Everything on a tracked pool robot fastens to this frame, which floods, sees sun and passes on a 150 N lift. In mm from the ground under its middle (x sideways, then y rearward, z up), each side has a track wheel at (−148, 72), an idler at (194, 39) and a gear at (−152.3, 32.5), all from x 125 outward, save that the idlers and the front brushes' gears reach in to x 85 on 16 mm journals, in pressed-in bushes 20 mm across and 27.1 long; brushes of radius 39 on a central 6 mm rod reach x ±95.5 at (−176, 38.4) and (194, 39), and track lugs pass at z 12. A sealed box comes down onto screws at x ±92, y −111 and x ±62, y 0, its motor shafts with 14 mm hubs crossing the sides at (−112.5, 78.3); the shell screws on at x ±108.5, y −156, x ±95, y 66 and x ±91, y 128, the filter needs a 136 × 26 inlet at y 102, a cover over each track's outer side screws on through the track's loop at (−58.3, 85.4), (−62.5, 41.6) and (115.8, 46.5), and we build 30,000 a year.

This is one open tub, so the axes of wheels, idlers, gears and brushes sit in a single piece and don't depend on assembly. ASA stands the sun, and 30,000 a year pays for an injection mould with two slides that form the side walls.

The floor lies at z 12. Arches of radius 42 leave 3 mm round the brushes. Each wheel runs on a hollow 20 mm stub moulded on the wall, with crossed ribs inside instead of a thick core that would sink. Slots open upward, 15.2 mm wide at the 14 mm hubs, let the box drop in with its shafts in place. Two 6 mm dowels locate it, because screws in clearance holes would leave the gear mesh to chance.

A braced rail at z 12.6 runs 0.6 mm above the track's lugs and backs the lower run when the robot crosses an edge. Central webs with open forks take the brushes' inner rod from below.

CAD program (CadQuery, mm):

```python
"""Chassis."""

import math
import cadquery as cq


def turned(v, angle):
    """A vector turned about z."""
    c, s = math.cos(math.radians(angle)), math.sin(math.radians(angle))
    return cq.Vector(v.x * c - v.y * s, v.x * s + v.y * c, v.z)


WALL, DRAFT, FINE_DRAFT = 2.6, math.tan(math.radians(1)), math.tan(math.radians(0.6))
SHUT_OFF = math.tan(math.radians(3))  # the lean of edges along which the halves of a mould meet
PILOT, CLEAR, BOSS, HEAD = 2.8, 4.2, 7.4, 8.4  # for ST3.5 thread-forming screws
WHEEL, IDLER = cq.Vector(-148, 72), cq.Vector(194, 39)  # y and z of the axes; z is also the radius over the track
LEAN = math.degrees(math.atan2(IDLER.y - WHEEL.y, IDLER.x - WHEEL.x))
FALL = math.tan(math.radians(-2 * LEAN))  # slope of the upper run
RAIL_Y, RAIL_END, RAIL_Z, RAIL_T, RAIL_BRACES = (-100, 156), 160, 12.6, 2.4, (-80, -30, 20, 70, 136)  # it backs the lower run on steps
MODULE = 1.5
GEAR_X = 125.2
PINION_TEETH, RING_TEETH, BETWEEN_TEETH, ROLLER_TEETH, SHIFT = 12, 36, 17, 15, 0.3
MOTOR_ANGLE = 10
MOTOR = WHEEL + turned(cq.Vector(MODULE * (PINION_TEETH + RING_TEETH) / 2, 0), MOTOR_ANGLE)
STUB_D = 20
STUB_END = 150
PIN_D = 10
PIN_END = 133.5
PRESS = 0.09
SLOT_R = 7.6
ROLLER = cq.Vector(-176, 38.4)
BUSH_L = 27.1
BUSH_D = 20
_a, _b, _c = MODULE * (RING_TEETH + BETWEEN_TEETH) / 2, MODULE * ((BETWEEN_TEETH + ROLLER_TEETH) / 2 + SHIFT), (ROLLER - WHEEL).Length
BETWEEN = WHEEL + turned((ROLLER - WHEEL) * (_a / _c), math.degrees(math.acos((_a**2 + _c**2 - _b**2) / (2 * _a * _c))))
COVER_BOSS_X = 138
COVER_SCREWS = [(88, 22), (88, -22), (265, 0)]
BODY_HALF, BAY_HALF, FLOOR_Z, BODY_INSET, SKIRT_INSET = 122, 97, 12, 4, 14
FRONT_SEAM_Z, FRONT_BAY_Z, REAR_BAY_Z, BAY_R = 74, 96, 79, 42
INLET_Y, INLET_L, INLET_W, THROAT_Z = 102, 136, 26, 34
INLET = [(a * INLET_L / 2, INLET_Y + b * INLET_W / 2, 6) for a, b in ((1, -1), (1, 1), (-1, 1), (-1, -1))]
SEAL_PLUGS = [(x, INLET_Y + way * (INLET_W / 2 + 7.5)) for x in (-55, 0, 55) for way in (1, -1)]
DRAIN_X = 101
DRAIN_Y = 82
DRAIN_PLUGS = (-10, 0, 10)
PLUG_D = 4
SHELL_SCREWS = [(108.5, -156, 122, 140), (95, 66, 114, 138), (91, 128, 110, 134)]  # x, y, the height of the joint and of the hole's end
BOX_SCREWS, BOX_SEAT_Z = [(side * x, y) for side in (-1, 1) for x, y in ((92, -111), (62, 0))], 17.7
BOX_DOWELS, DOWEL_D = [(-87, -100), (87, -100)], 6  # they set the pinions to the wheels
HULL_ROWS = [
    (-10, [(0, -219), (60, -219), (110, -219), (132, -219), (140, -190), (140, -100), (140, 20), (140, 130), (142, 212), (138, 233), (95, 233), (50, 233), (0, 233)]),
    (15, [(0, -218), (60, -218), (110, -218), (132, -218), (140, -190), (140, -100), (140, 20), (140, 130), (142, 212), (138, 232), (95, 232), (50, 232), (0, 232)]),
    (38, [(0, -217), (60, -217), (110, -217), (132, -217), (140, -190), (140, -100), (140, 20), (140, 130), (142, 212), (138, 231), (95, 231), (50, 231), (0, 231)]),
    (62, [(0, -212), (60, -212), (108, -211), (132, -210), (140, -185), (140, -100), (140, 20), (140, 130), (142, 212), (138, 230), (95, 230), (50, 230), (0, 230)]),
    (85, [(0, -204), (58, -203), (100, -198), (130, -194), (138, -172), (138, -100), (138, 20), (138, 130), (140, 212), (136, 230), (95, 229), (50, 229), (0, 229)]),
    (103, [(0, -202), (50, -200), (88, -186), (120, -174), (131, -150), (131, -90), (130, 20), (130, 125), (134, 198), (128, 222), (92, 223), (50, 227), (0, 227)]),
    (116, [(0, -200), (45, -198), (80, -182), (103, -160), (114, -129), (118, -75), (117, 20), (115, 115), (112, 175), (104, 205), (81, 218), (45, 224), (0, 224)]),
    (133, [(0, -198), (42, -196), (72, -180), (90, -152), (101, -118), (108, -65), (110, 20), (107, 108), (100, 165), (90, 197), (70, 213), (40, 220), (0, 220)]),
    (152, [(0, -196), (40, -194), (68, -178), (84, -147), (95, -112), (102, -60), (106, 20), (103, 104), (96, 160), (85, 191), (65, 208), (37, 215), (0, 215)]),
    (172, [(0, -193), (38, -191), (65, -175), (80, -144), (91, -108), (98, -57), (102, 20), (100, 102), (93, 156), (81, 186), (60, 202), (34, 210), (0, 210)]),
    (195, [(0, -190), (36, -188), (62, -172), (76, -141), (87, -104), (94, -54), (98, 20), (96, 100), (89, 152), (76, 180), (55, 196), (31, 204), (0, 204)]),
]
BOX_Z = 29


def group(*shapes):
    """Several solids on one workplane, to be joined or cut together."""
    return cq.Workplane("XY").newObject(list(shapes))


def both_sides(spots):
    return [(side * x, *rest) for x, *rest in spots for side in (1, -1)]


def block(x0, x1, y0, y1, z0, z1):
    return cq.Solid.makeBox(x1 - x0, y1 - y0, z1 - z0, cq.Vector(x0, y0, z0))


def spun(profile, x=0, y=0):
    """A profile of (radius, z) revolved about the upright through x, y."""
    solid = cq.Workplane("XZ").polyline(profile).close().revolve(360, (0, 0, 0), (0, 1, 0)).val()
    return solid.moved(cq.Location(cq.Vector(x, y, 0)))


def post(x, y, d, z0, z1, draft=FINE_DRAFT):
    """A round boss or core pin: d across at its tip z1, and wider by the draft toward its root z0."""
    return spun([(0, z0), (d / 2 + abs(z1 - z0) * draft, z0), (d / 2, z1), (0, z1)], x, y)


def hole(x, y, d, z0, z1):
    return post(x, y, d, z0, z1, 0)


def pilot(x, y, d, mouth, floor):
    """The drafted hole for a thread-forming screw, with its lead-in: d across, 4 deep."""
    way, r = math.copysign(1, floor - mouth), d / 2 + 3.5 * FINE_DRAFT
    return spun([(0, mouth - way * 0.2), (r + 0.5, mouth - way * 0.2), (r, mouth + way * 0.5), (r - (abs(floor - mouth) - 0.5) * FINE_DRAFT, floor), (0, floor)], x, y)


def outline(corners, inset=0.0, z=0.0):
    """The wire round corners (x, y, radius), taken counter-clockwise and set in by `inset`."""
    runs = []
    for before, (x, y, *r), after in zip(corners[-1:] + corners, corners, corners[1:] + corners[:1]):
        p = cq.Vector(x, y, z)
        a, b = (p - cq.Vector(*before[:2], z)).normalized(), (cq.Vector(*after[:2], z) - p).normalized()
        turn = math.atan2(a.cross(b).z, a.dot(b))
        p = p + cq.Vector(-a.y - b.y, a.x + b.x, 0).normalized() * (inset / math.cos(turn / 2))
        radius = max(r[0] - math.copysign(1, turn) * inset, 0.3) if r and r[0] else 0
        if radius:
            leg = radius * abs(math.tan(turn / 2))
            runs.append((p - a * leg, p + (b - a).normalized() * (radius / math.cos(turn / 2) - radius), p + b * leg))
        else:
            runs.append((p, p, p))
    edges = []
    for (start, middle, end), (onward, _, _) in zip(runs, runs[1:] + runs[:1]):
        if (end - start).Length > 1e-6:
            edges.append(cq.Edge.makeThreePointArc(start, middle, end))
        edges.append(cq.Edge.makeLine(end, onward))
    return cq.Wire.assembleEdges(edges)


def oblong(length, width, radius=0, x=0, y=0):
    return [(x + a * length / 2, y + b * width / 2, radius) for a, b in ((1, -1), (1, 1), (-1, 1), (-1, -1))]


def stack(corners, *levels):
    """The solid through an outline at levels (z, inset)."""
    return cq.Solid.makeLoft([outline(corners, inset, z) for z, inset in levels], True)


def drafted(corners, root, tip, inset=0.0, draft=DRAFT):
    """An outline raised from z = root to z = tip, narrowing by the draft."""
    return stack(corners, (root, inset), (tip, inset + abs(tip - root) * draft))


def rib(a, b, root, tip, thick=1.6):
    """An upright rib from a to b, `thick` at its tip."""
    a, b = cq.Vector(a), cq.Vector(b)
    place = cq.Location((a + b) * 0.5, cq.Vector(0, 0, 1), math.degrees(math.atan2((b - a).y, (b - a).x)))
    return drafted(oblong((b - a).Length, thick), root, tip, -abs(tip - root) * FINE_DRAFT, FINE_DRAFT).moved(place)


def across(profile, half=200.0):
    """A profile in y and z, drawn out to both sides of the centre plane."""
    wire = outline(profile) if isinstance(profile, list) else profile
    place = cq.Location(cq.Plane.named("YZ", (-half, 0, 0)))
    return cq.Solid.extrudeLinear(wire.moved(place), [], cq.Vector(2 * half, 0, 0))


def along(profile, y0, y1):
    """A profile in x and z, drawn out from y0 to y1."""
    place = cq.Location(cq.Plane.named("XZ", (0, y0, 0)))
    return cq.Solid.extrudeLinear(outline(profile).moved(place), [], cq.Vector(0, y1 - y0, 0))


def teardrop(a, front, b, rear):
    """The wire round two circles."""
    way, turn = (b - a).normalized(), math.degrees(math.acos((front - rear) / (b - a).Length))
    up, down = turned(way, turn), turned(way, -turn)
    return cq.Wire.assembleEdges([
        cq.Edge.makeThreePointArc(a + up * front, a - way * front, a + down * front),
        cq.Edge.makeLine(a + down * front, b + down * rear),
        cq.Edge.makeThreePointArc(b + down * rear, b + way * rear, b + up * rear),
        cq.Edge.makeLine(b + up * rear, a + up * front),
    ])


def side_line(inset):
    """The track's outline from the side, set in."""
    return teardrop(WHEEL, WHEEL.y - inset, IDLER, IDLER.y - inset)


def on_side(side, at, x=0.0):
    """The place of a piece whose z runs outward along a cross axis through `at` (y, z)."""
    return cq.Location(cq.Plane((side * x, at.x, at.y), (0, 1, 0), (side, 0, 0)))


def faired(points, steps=2):
    """Points along the cubic B-spline of a control polygon, from its first point to its last."""
    p, out = [points[0] * 2 - points[1], *points, points[-1] * 2 - points[-2]], []
    for i in range(len(points) - 1):
        for k in range(steps + (i == len(points) - 2)):
            t = k / steps
            out.append((p[i] * (1 - t) ** 3 + p[i + 1] * (3 * t**3 - 6 * t * t + 4) + p[i + 2] * (-3 * t**3 + 3 * t * t + 3 * t + 1) + p[i + 3] * t**3) * (1 / 6))
    return out


def other_side(p):
    return cq.Vector(-p.x, p.y, p.z)


def faired_rings(net, steps):
    """Half rings on the faired surface of a net of half rings, which begin and end on the centre plane."""
    rings = [faired([other_side(r[1]), *r, other_side(r[-2])])[2:-2] for r in net]
    return list(zip(*(faired(list(line), steps) for line in zip(*rings))))


def skin(rings, inset):
    """The loft through half rings and their mirror images, set in square to the surface; the end rings stay flat."""
    wires = []
    for i, ring in enumerate(rings):
        row = [other_side(ring[1]), *ring, other_side(ring[-2])]
        below, above = rings[max(i - 1, 0)], rings[min(i + 1, len(rings) - 1)]
        flat, points = (ring[-1] - ring[0]).cross(cq.Vector(1, 0, 0)).normalized(), []
        for j, p in enumerate(ring):
            out = (row[j + 2] - row[j]).normalized().cross((above[j] - below[j]).normalized()).normalized()
            if i in (0, len(rings) - 1):
                out = cq.Vector(0, 0, 1) if i and out.z > 0.9 else out - flat * out.dot(flat)
            points.append(p - out * inset)
        half = cq.Edge.makeSpline(
            points,
            tangents=[cq.Vector(points[1].x, 0, 0), cq.Vector(-points[-2].x, 0, 0)],
            parameters=[float(k) for k in range(len(points))],
            scale=False,
        )
        wires.append(cq.Wire.assembleEdges([half, half.mirror("YZ")]))
    return cq.Solid.makeLoft(wires)


def hull(inset=0.0):
    """The outside of the shell that covers the tub, set in by `inset`; above the joint the arches stay within it."""
    return skin(faired_rings([[cq.Vector(x, y, z - FALL * y) for x, y in row] for z, row in HULL_ROWS], 2), inset)


OVER = cq.Location(cq.Vector(0, 0, 0), cq.Vector(1, 0, 0), 180)


def under_seam():
    """All that lies under the joint of shell and chassis."""
    return across([(-330, -90), (330, -90), (330, IDLER.y), (IDLER.x, IDLER.y), (WHEEL.x, FRONT_SEAM_Z), (-330, FRONT_SEAM_Z)])


def shaft_slot():
    """The slots in the chassis' sides that the motor shafts drop into."""
    r = SLOT_R
    foot, head = r - r * SHUT_OFF, r + (140 - MOTOR.y) * SHUT_OFF
    return across([(MOTOR.x - foot, MOTOR.y - r, r - 0.2), (MOTOR.x + foot, MOTOR.y - r, r - 0.2), (MOTOR.x + head, 140), (MOTOR.x - head, 140)], 210)


def cup_bore(x, y, joint, mouth, d=HEAD):
    """The counterbore from below under a screwed joint."""
    return post(x, y, d, mouth, joint - 2.4)


def bays(grow=0.0):
    """The arches over both rollers, from the side; `grow` gives the outside of their walls."""
    r, half = BAY_R + grow, BAY_HALF + grow
    foot, head = half + (REAR_BAY_Z + 50) * SHUT_OFF, half - (130 - REAR_BAY_Z) * SHUT_OFF
    sides = along([(foot, -50), (head, 130), (-head, 130), (-foot, -50)], -330, 330)
    front = [(-330, -50), (ROLLER.x + r + 1.5, -50), (ROLLER.x + r, ROLLER.y + r, r - 0.8),
             (-184 + grow / 3, ROLLER.y + r), (-209 + grow / 3, FRONT_BAY_Z + grow), (-330, FRONT_BAY_Z + grow)]
    rear = [(330, -50), (330, IDLER.y + r), (IDLER.x - r, IDLER.y + r, r - 0.8), (IDLER.x - r - 1.5, -50)]
    return [across(front).intersect(sides), across(rear).intersect(sides)]


def chassis_room():
    inset = BODY_INSET + WALL
    front, rear = WHEEL.x - WHEEL.y + inset, IDLER.x + IDLER.y - inset
    room = across(side_line(inset)).fuse(across([(front + 0.1, WHEEL.y - 3), (rear - 0.1, IDLER.y - 2), (rear + 3, 200), (front - 3, 200)])).clean()
    floor, foot = FLOOR_Z + WALL, BODY_HALF - 3.6
    head = foot + 200 * FINE_DRAFT
    return room.intersect(along([(foot, floor), (head, floor + 200), (-head, floor + 200), (-foot, floor)], -300, 300))


def journal_r(d, x):
    """The radius at x of a drafted journal that is d across at the gears' inner face, and tapers away from it."""
    return d / 2 - (x - GEAR_X) * FINE_DRAFT


def cover_spots():
    """The side cover's screws in y and z."""
    return [WHEEL + turned(cq.Vector(s, t), LEAN) for s, t in COVER_SCREWS]


def bush_key(outside, play=0.0):
    """The key that keeps a bush from turning in its seat."""
    return drafted(oblong(2, 2.4, 0, outside / 2 - 0.2), -0.1, 3 + 2 * play, -play)


def bush_seat(outside, length):
    """The taper that a bush is pressed into, with its keyway; the bush's flange lies on z = 0."""
    r = (outside - PRESS) / 2
    taper = spun([(0, -0.1), (r + 0.5, -0.1), (r - 0.5 * FINE_DRAFT, 0.5), (r - (length + 0.1) * FINE_DRAFT, length + 0.1), (0, length + 0.1)])
    return taper.fuse(bush_key(outside, 0.15)).clean()


def bush_holes(side):
    return [bush_seat(BUSH_D, BUSH_L).moved(on_side(side, at, BODY_HALF + 1) * OVER) for at in (ROLLER, IDLER)]


def side_pilots(side):
    return [pilot(0, 0, PILOT, end, BODY_HALF - 1.3).moved(on_side(side, at))
            for at, end in ((WHEEL, STUB_END), (BETWEEN, PIN_END), *((p, COVER_BOSS_X) for p in cover_spots()))]


def chassis_bores():
    """What is cored from below: the inlet, the dowels, and the ways of the screws into shell and box."""
    return [drafted(INLET, FLOOR_Z - 1, THROAT_Z + 1),
            *(tool for x, y, joint, _ in both_sides(SHELL_SCREWS) for tool in (cup_bore(x, y, joint, FLOOR_Z - 1), hole(x, y, CLEAR, joint - 4, joint + 0.5))),
            *(post(x, y, 2.4, FLOOR_Z - 1, BOX_Z - 5) for x, y in BOX_DOWELS),
            *(tool for x, y in BOX_SCREWS for tool in (cup_bore(x, y, BOX_SEAT_Z, FLOOR_Z - 1), hole(x, y, CLEAR, BOX_SEAT_Z - 4, BOX_SEAT_Z + 0.5)))]


def track_rail(side):
    """A ledge over the lugs of the lower run, with raised ends and braces."""
    (y0, y1), root, z0, z1 = RAIL_Y, BODY_HALF - 1, RAIL_Z, RAIL_Z + RAIL_T
    profile = [(y0, z0 + 4), (y0 + 12, z0, 20), (y1 - 12, z0, 20), (y1, z0 + 4), (y1, z1 + 4), (y1 - 12, z1, 20), (y0 + 12, z1, 20), (y0, z1 + 4)]
    upright = cq.Location(cq.Plane.named("YZ"))  # x runs along the rail, y is up and z looks to the robot's +x on both sides
    rail = cq.Workplane(obj=drafted(profile, side * root, side * RAIL_END, draft=FINE_DRAFT).moved(upright))
    for y in RAIL_BRACES:
        web = rib((y, z0), (y, z1 + 20), side * root, side * RAIL_END, 1.2).moved(upright)
        rail = rail.union(group(web.intersect(
            along([(side * root, z1 - 1), (side * (RAIL_END - 2), z1 - 1), (side * root, z1 + 14)][::side], y - 2, y + 2))))
    return rail


tub = across(side_line(BODY_INSET), BODY_HALF).intersect(block(-200, 200, -300, 300, FLOOR_Z, 200))
chassis = (
    cq.Workplane(obj=tub.intersect(under_seam()))
    .union(group(across(side_line(SKIRT_INSET + 0.4), BODY_HALF).intersect(tub)))
    .cut(group(chassis_room()))
)
within = (
    across(side_line(BODY_INSET + 1), BODY_HALF)
    .intersect(block(-200, 200, -300, 300, FLOOR_Z + 1, 200))
    .intersect(under_seam())
    .fuse(hull(WALL + 0.4).cut(under_seam()))
    .clean()
)
chassis = chassis.union(group(*(hump.intersect(within) for hump in bays(WALL))))

# Towers under the shell, cups and dowels under the dry box, and the inlet's throat
chassis = (
    chassis
    .union(group(*(post(x, y, HEAD + 4.2, FLOOR_Z + 1, joint) for x, y, joint, _ in both_sides(SHELL_SCREWS))))
    .union(group(*(post(x, y, HEAD + 4.2, FLOOR_Z + 1, BOX_SEAT_Z) for x, y in BOX_SCREWS)))
    .union(group(*(spun([(0, FLOOR_Z + 1), (DOWEL_D / 2 + 0.15, FLOOR_Z + 1), (DOWEL_D / 2, BOX_Z - 3), (DOWEL_D / 2 - 1, BOX_Z - 1.5), (0, BOX_Z - 1.5)], x, y)
                   for x, y in BOX_DOWELS)))
    .union(group(drafted(INLET, FLOOR_Z + 1, THROAT_Z, -2.2)))
)

# Floor ribs, and the ribs that tie the front towers to the sides
x, y, joint, _ = SHELL_SCREWS[0]
chassis = (
    chassis
    .union(group(*(rib((side * (x + 5), y), (side * (BODY_HALF - 1.5), y), FLOOR_Z + 1, joint - 4, 1.2) for side in (1, -1))))
    .union(group(*(rib((-BODY_HALF + 2, y), (BODY_HALF - 2, y), FLOOR_Z + 1, high)
                   for y, high in ((-120, FLOOR_Z + 8), (30, BOX_SEAT_Z), (54, FLOOR_Z + 8)))))
    .cut(group(*bays()))
    .cut(group(*chassis_bores()))
)

# Webs that support the roller rods
for at, bay in zip((ROLLER, IDLER), bays(WALL / 2)):
    web = across([(at.x - 8, at.y - 5, 2), (at.x + 8, at.y - 5, 2), (at.x + 15, at.y + BAY_R + 1), (at.x - 15, at.y + BAY_R + 1)], 3)
    fork = across([(at.x - 3.6, at.y - 10), (at.x + 3.6, at.y - 10), (at.x + 3.1, at.y + 3.15, 3), (at.x - 3.1, at.y + 3.15, 3)], 5)
    chassis = chassis.union(group(web.intersect(rib((0, at.x - 30), (0, at.x + 30), 85, at.y - 6, 2.4)).intersect(bay).cut(fork)))

for side in (1, -1):
    # The wheel's stub, the intermediate gear's pin, the seats of the bushes and the side cover's bosses
    stub = on_side(side, WHEEL)
    tip = journal_r(STUB_D, STUB_END)
    journal = spun([(7.3, BODY_HALF - 1), (14, BODY_HALF - 1), (14, BODY_HALF + 1), (journal_r(STUB_D, BODY_HALF + 1), BODY_HALF + 1),
                    (tip, STUB_END - 0.6), (tip - 0.6, STUB_END), (7.7, STUB_END)])
    cross = [rib(a, b, BODY_HALF - 1, STUB_END - 4, 1.2) for a, b in (((-8.5, 0), (8.5, 0)), ((0, -8.5), (0, 8.5)))]
    pin = spun([(0, BODY_HALF - 1), (7.5, BODY_HALF - 1), (7.5, BODY_HALF + 1), (journal_r(PIN_D, BODY_HALF + 1), BODY_HALF + 1),
                (journal_r(PIN_D, PIN_END), PIN_END - 0.5), (PIN_D / 2 - 0.6, PIN_END), (0, PIN_END)])
    chassis = (
        chassis
        .union(group(journal.moved(stub)))
        .union(group(*(piece.moved(stub) for piece in (post(0, 0, BOSS, BODY_HALF - 1, STUB_END), *cross))))
        .union(group(pin.moved(on_side(side, BETWEEN))))
        .union(group(*(post(0, 0, BUSH_D + 5, BODY_HALF - 1, BODY_HALF + 1).moved(on_side(side, at)) for at in (ROLLER, IDLER))))
        .union(group(*(post(0, 0, BOSS, BODY_HALF - 1, COVER_BOSS_X).moved(on_side(side, at)) for at in cover_spots())))
        .cut(group(*bush_holes(side), *side_pilots(side)))
        .union(track_rail(side))
    )
chassis = chassis.cut(group(shaft_slot()))

# Holes for the inlet's seal, and drains with the holes for their flaps
chassis = chassis.cut(group(*(hole(x, y, PLUG_D, FLOOR_Z - 1, FLOOR_Z + WALL + 0.5) for x, y in SEAL_PLUGS)))
for x in (-DRAIN_X, DRAIN_X):
    chassis = (
        chassis
        .cut(group(*(drafted(oblong(24, 10, 2, x, DRAIN_Y + y), FLOOR_Z - 1, FLOOR_Z + WALL + 1) for y in (14.5, 27))))
        .cut(group(*(hole(x + u, DRAIN_Y, PLUG_D, FLOOR_Z - 1, FLOOR_Z + WALL + 0.5) for u in DRAIN_PLUGS)))
    )

result = chassis
```
